Where a 6 mm pull rod enters the dark sample chamber of a spectrophotometer, something has to stop room light from following it in. The rod slides 45.6 mm through a 7.4 mm hole in the chamber's flat front wall; taking the outside of that wall as datum, a fixed boss about 10 mm across, with a 6.8 mm hole for the rod, ends 2.3 mm in front. The piece must add very little drag, since the operator feels for notches through the rod, and may meet drops of water or ethanol. Each instrument has one, so 2,000 a year.

A soft ring that touches the rod all round closes the gap without gripping, so this is a felt pad with a 6 mm hole, the rod's own size. A rubber lip would also seal, but it drags more on a dry rod.

The pad is 12 mm square. That overlaps the wall's hole by at least 2.3 mm on every side, enough for an adhesive back to hold. The corners are rounded to 2 mm.

At 2 mm thick it leaves 0.3 mm to the boss in front, so it isn't squeezed against the rod. The boss still stops it from being dragged far off the wall if the adhesive ages.

Self-adhesive felt is cut with a simple steel-rule die.

The part in build123d (millimetres):

```python
"""Rod felt. It keeps room light from following the pull rod in."""

from build123d import *

FELT_T = 2
ROD_D = 6


def block(centre, z, size, height, radius=0, draft=0):
    """A prism from z, upward or downward, that narrows by its draft."""
    with BuildPart() as prism:
        with BuildSketch(Plane.XY.offset(z)), Locations(centre):
            RectangleRounded(*size[:2], radius) if radius else Rectangle(*size[:2])
        extrude(amount=height, taper=draft)
    return prism.part


side = 12
hole = ROD_D
thickness = FELT_T

with BuildPart() as part:
    add(block((0, 0), 0, (side, side), thickness, 2))
    Hole(hole / 2)

result = part.part
```
